- Mounts a robot's elbow motor 36 mm off the joint's axis, in line with the reducer's input.
- Datum: the elbow axis and the face of the forearm's boss.
- Boss: 180 mm bore, 6 mm deep; four M12 threads on a 215 mm circle, at 45° to the motor's offset.
- The input tube, 44 mm across, ends 27 mm above the boss.
- A beam turns round the flange. Its opening has a radius of 126 mm up to 8 mm above the boss, then widens to 154 mm. Screw heads stand on that step up to 16 mm, at radii of 131 to 147 mm.
- Motor: 190 mm square, 41 kg, 100 N m peak; pilot 180 mm and 3.5 mm high, four M12 on a 215 mm circle.
- The motor's two cables, 18 and 5 mm thick, rise through the beam's opening on one side of the flange, square to the motor's offset and about 111 mm from the elbow axis.
- The motor must line up with the input, and water must stay out.
- 400 a year.

A motor set 36 mm off centre doesn't fit through the beam's opening, so the flange is stepped. Its foot is a 192 mm square, centred on the elbow, whose rounded corners reach 122.5 mm and turn inside the 126 mm opening. Its flat side passes the thicker cable by 6 mm; a round foot would block it. At 18 mm, 2 mm above the screw heads, it widens by 36 mm toward the motor and reaches 151 mm.

The flange stands 33 mm above the boss, which keeps the motor's pilot 2.5 mm clear of the input tube. With its spigot it is 36.5 mm high. A 60 mm bore lets that tube through.

The spigot is 179.8 mm in a 180 mm bore. This play lets a mandrel in the input set the flange before its screws are tightened. Two of those screws lie under the motor, so all four are sunk.

I mill it from S355 plate: every face that matters is flat or round, and a pattern would save little. One O-ring groove faces the boss, another the motor.

The model, in build123d:

```python
"""Elbow motor flange."""

import math
from typing import NamedTuple
from build123d import *

STOCK = 4  # sets how far the cuts run out above a seat
LEAD = 1  # lead-in chamfer
METRIC = {3: (0.5, 2.5, 3.4, 5.5, 2.5, 6.5), 4: (0.7, 3.3, 4.5, 7, 3, 8), 5: (0.8, 4.2, 5.5, 8.5, 4, 10), 6: (1, 5, 6.6, 10, 5, 11),
          8: (1.25, 6.8, 9, 13, 6, 15), 10: (1.5, 8.5, 11, 16, 8, 18), 12: (1.75, 10.2, 13.5, 18, 10, 20),
          16: (2, 14, 17.5, 24, 14, 26), 20: (2.5, 17.5, 22, 30, 17, 33), 24: (3, 21, 26, 36, 19, 48)}
FACE_CORD, FACE_GROOVE = 2, (2.5, 1.55)  # O-rings between flat faces, and their grooves' width and depth: 22% squeeze, 81% fill
DRILL_POINT = 1 / math.tan(math.radians(70))
WAYS = {"+X": (1, 0, 0), "-X": (-1, 0, 0), "+Y": (0, 1, 0), "-Y": (0, -1, 0), "+Z": (0, 0, 1), "-Z": (0, 0, -1)}


def facing(way, x=0, y=0, z=0):
    """The plane through a point that looks along an axis."""
    return Plane((x, y, z), (0, 1, 0) if "X" in way else (1, 0, 0), WAYS[way])


def polar(radius, angle):
    return radius * math.cos(math.radians(angle)), radius * math.sin(math.radians(angle))


def ring(radius, count, start=0):
    return [polar(radius, start + 360 * k / count) for k in range(count)]


def grid(width, height, *more):
    return [(u * width / 2, v * height / 2, *more) for u, v in ((1, 1), (-1, 1), (-1, -1), (1, -1))]


class Bolts(NamedTuple):
    """A screwed joint. The face looks toward the heads, which bear `grip` above it; the threads lie below it."""
    face: Plane
    spots: list
    size: int
    grip: float
    length: float
    fine: float = 0  # pitch, if it isn't the coarse one

    @property
    def pitch(self):
        return self.fine or METRIC[self.size][0]

    @property
    def core(self):
        return self.size - self.fine if self.fine else METRIC[self.size][1]

    @property
    def thread(self):
        return self.length - self.grip + 2 * self.pitch

    @property
    def drilled(self):
        return self.thread + 2 * self.pitch

    def on(self, plane):
        return self._replace(face=Plane(plane.location * self.face.location))

    def places(self, height=0):
        return [self.face.location * Pos(u, v, height) for u, v in self.spots]


class Seat(NamedTuple):
    """A machined round: a bore `depth` under the face, or with no depth a faced ring down to `inner`."""
    face: Plane
    d: float
    depth: float = 0
    inner: float = 0
    over: float = STOCK + 2


class Motor(NamedTuple):
    side: float
    length: float
    pilot: float
    shaft: float
    shaft_length: float
    seal: float  # bore of the O-ring in its flange
    bolts: Bolts
    plugs: tuple  # threads of the power and the resolver socket
    flange: tuple  # thickness, and radius of its ears
    step: float  # by which the end cap is cut back at the corners
    iron: tuple  # diameters of the rotor and the stator


MAIN_MOTOR = Motor(190, 335, 180, 25, 62, 183, Bolts(Plane.XY, ring(107.5, 4, 45), 12, 16, 35), (40, 17), (36, 26), 14, (122, 178))
MOTOR_SPIGOT = 3.5
A3_INPUT_OFFSET = 36  # toward the forearm's axis
ELBOW_FLANGE_H, ELBOW_FLANGE_FOOT, ELBOW_FLANGE_BORE = 33, 18, 60
ELBOW_RECESS = MOTOR_SPIGOT + 0.05
ELBOW_FLANGE_SPIGOT = MAIN_MOTOR.pilot - 0.2  # its play lets a mandrel in the reducer's input set the flange
ELBOW_FLANGE_TOP = facing("+Z", 0, -A3_INPUT_OFFSET, ELBOW_FLANGE_H)
ELBOW_SEALS = [(ELBOW_FLANGE_TOP.offset(-ELBOW_RECESS), 82), (facing("-Z"), MAIN_MOTOR.seal)]
ELBOW_FOOT_OUTLINE = grid(MAIN_MOTOR.side + 2, MAIN_MOTOR.side + 2, 32)
ELBOW_FLANGE_OUTLINE = [(x, y - A3_INPUT_OFFSET * (y < 0), r) for x, y, r in ELBOW_FOOT_OUTLINE]
ELBOW_MOTOR_BOLTS = MAIN_MOTOR.bolts._replace(length=30)


def rounded(corners):
    """A face through corners (u, v) or (u, v, radius); a negative radius is a chamfer."""
    points = [Vector(*corner[:2]) for corner in corners]
    runs = []
    for k, corner in enumerate(corners):
        here = points[k]
        if len(corner) == 2:
            runs.append([here])
            continue
        back, on = (points[k - 1] - here).normalized(), (points[(k + 1) % len(points)] - here).normalized()
        if corner[2] < 0:
            runs.append([here - back * corner[2], here - on * corner[2]])
            continue
        half = math.radians(back.get_angle(on)) / 2
        reach = corner[2] / math.tan(half)
        runs.append([here + back * reach, here + (back + on).normalized() * corner[2] * (1 / math.sin(half) - 1), here + on * reach])
    edges = []
    for run, following in zip(runs, runs[1:] + runs[:1]):
        if len(run) > 1:
            edges.append(Edge.make_three_point_arc(*run) if len(run) == 3 else Edge.make_line(*run))
        edges.append(Edge.make_line(run[-1], following[0]))
    return Face(Wire(edges))


def spun(outline, plane=Plane.XY):
    """An outline of (radius, height), revolved about the plane's normal."""
    side = Plane(plane.origin, plane.x_dir, -plane.y_dir)
    return Solid.revolve(side * rounded(outline), 360, Axis(plane.origin, plane.z_dir))


def sleeve(outside, bore, z0, z1, plane=Plane.XY):
    return spun([(bore / 2, z0), (outside / 2, z0), (outside / 2, z1), (bore / 2, z1)], plane)


def join(*solids):
    for solid in solids:
        add(solid, clean=False)


def cut(*tools):
    add([solid for tool in tools for solid in (tool if isinstance(tool, (list, tuple)) else [tool])], clean=False, mode=Mode.SUBTRACT)


def machined(seat):
    """What the cutter takes at a seat."""
    r = seat.d / 2
    if not seat.depth:
        return sleeve(seat.d, seat.inner, 0, seat.over, seat.face)
    return spun([(0, -seat.depth), (r, -seat.depth), (r, -LEAD), (r + LEAD, 0), (r + LEAD, seat.over + 0.5), (0, seat.over + 0.5)], seat.face)


def face_groove(face, bore):
    """For an O-ring of this bore."""
    width, depth = FACE_GROOVE
    return sleeve(bore + FACE_CORD + width, bore + FACE_CORD - width, -depth, 1, face)


def tapped(*joints):
    holes = []
    for bolts in joints:
        r, core = bolts.size / 2, bolts.core / 2
        hole = spun([(0, 2), (r, 2), (r, -bolts.thread), (core, -bolts.thread), (core, -bolts.drilled), (0, -bolts.drilled - core * DRILL_POINT)])
        holes += [place * hole for place in bolts.places()]
    return holes


def cleared(bolts, sunk=0):
    """Clearance holes, with counterbores or spot faces `sunk` high."""
    r, bore = METRIC[bolts.size][2] / 2, METRIC[bolts.size][5] / 2
    top = [(r, bolts.grip), (bore, bolts.grip), (bore, bolts.grip + sunk), (0, bolts.grip + sunk)] if sunk else [(r, bolts.grip + 1), (0, bolts.grip + 1)]
    hole = spun([(0, -1), (r, -1), *top])
    return [place * hole for place in bolts.places()]


with BuildPart() as flange:
    with BuildSketch():
        add(rounded(ELBOW_FOOT_OUTLINE))
    extrude(amount=ELBOW_FLANGE_FOOT)
    with BuildSketch(Plane.XY.offset(ELBOW_FLANGE_FOOT)):
        add(rounded(ELBOW_FLANGE_OUTLINE))
    extrude(amount=ELBOW_FLANGE_H - ELBOW_FLANGE_FOOT)
    join(sleeve(ELBOW_FLANGE_SPIGOT, 0, -MOTOR_SPIGOT, 0))
    cut(machined(Seat(ELBOW_FLANGE_TOP, MAIN_MOTOR.pilot, ELBOW_RECESS)), sleeve(ELBOW_FLANGE_BORE, 0, -40, 0, ELBOW_FLANGE_TOP))
    cut([face_groove(*seal) for seal in ELBOW_SEALS])
    cut(cleared(MAIN_MOTOR.bolts, ELBOW_FLANGE_H), tapped(ELBOW_MOTOR_BOLTS.on(ELBOW_FLANGE_TOP)))

result = flange.part
```
